At each end of a desk, two steel legs have to be fixed to the underside of a wooden case. This part makes that connection. Datum: midway between the legs on the case's underside; x along the desk's width, y along its depth.

- Two round legs, 25 mm across and joined by a welded stretcher lower down, are welded on from below at y = ±195. Their spacing must hold while the frame is handled and bolted on.
- The case has M6 threaded inserts at x = ±25, y = ±195. Bolts with 12 mm washers come from below.
- A crossbar elsewhere fixes the distance between the two ends, so the legs may lie up to 2 mm off in x.
- Pushing the desk sideways puts 15 Nm on each leg top, about the y direction.
- It must not show: the case ends 60 mm beyond the leg axes in x and 55 in y.
- 6,000 a year.

One plate across both legs holds their spacing, which two separate plates would leave to the weld jig and the stretcher. It is laser-cut from 4 mm S235 sheet; at this volume a press tool isn't needed.

Each leg gets a pad 76 x 50, joined by a strap only 20 wide to save weight. Corners are rounded to 5 mm. The pad is long in x because that is the way the leg is pushed. A bolt 25 from the leg's axis, working about the far edge of the pad at 38, sees 15,000/63 = about 240 N. On the pressed side the same force acts 25.5 from the leg's wall and bends the plate to about 46 MPa.

The bolt holes are slots of 11.5 x 7.5, lying in x, so an M6 bolt can shift 2.7 mm either way. They end nearly 7 mm from the leg, clear of the weld.

CAD program (FreeCAD, mm):

```python
"""Leg plate. A strap that ties the two legs of a frame, with a pad on each. A bolt on each side of a leg holds it against sway. The legs are welded to the face at z = 0; the case's underside lies on the face at z = 4."""

import FreeCAD as App
import Part
from FreeCAD import Vector

LEG_Y = 195
PAD_L, PAD_W, STRAP_W, PLATE_T, PLATE_R = 76, 50, 20, 4, 5
PLATE_HOLES, SLOT_L, SLOT_W = (-25, 25), 11.5, 7.5
BOTH = (-1, 1)


def slot(x, y):
    r = SLOT_W / 2
    d = SLOT_L / 2 - r
    a, b = Vector(x - d, y - r, 0), Vector(x + d, y - r, 0)
    c, e = Vector(x + d, y + r, 0), Vector(x - d, y + r, 0)
    outline = Part.Wire([
        Part.LineSegment(a, b).toShape(),
        Part.Arc(b, Vector(x + d + r, y, 0), c).toShape(),
        Part.LineSegment(c, e).toShape(),
        Part.Arc(e, Vector(x - d - r, y, 0), a).toShape(),
    ])
    return Part.Face(outline).extrude(Vector(0, 0, PLATE_T))


strap = Part.makeBox(STRAP_W, 2 * LEG_Y, PLATE_T, Vector(-STRAP_W / 2, -LEG_Y, 0))
pads = [
    Part.makeBox(PAD_L, PAD_W, PLATE_T, Vector(-PAD_L / 2, s * LEG_Y - PAD_W / 2, 0))
    for s in BOTH
]
plate = strap.multiFuse(pads).removeSplitter()

upright = [e for e in plate.Edges if e.BoundBox.ZLength > PLATE_T / 2]
plate = plate.makeFillet(PLATE_R, upright)

plate = plate.cut([slot(x, s * LEG_Y) for x in PLATE_HOLES for s in BOTH])

result = plate
Part.show(result)
```
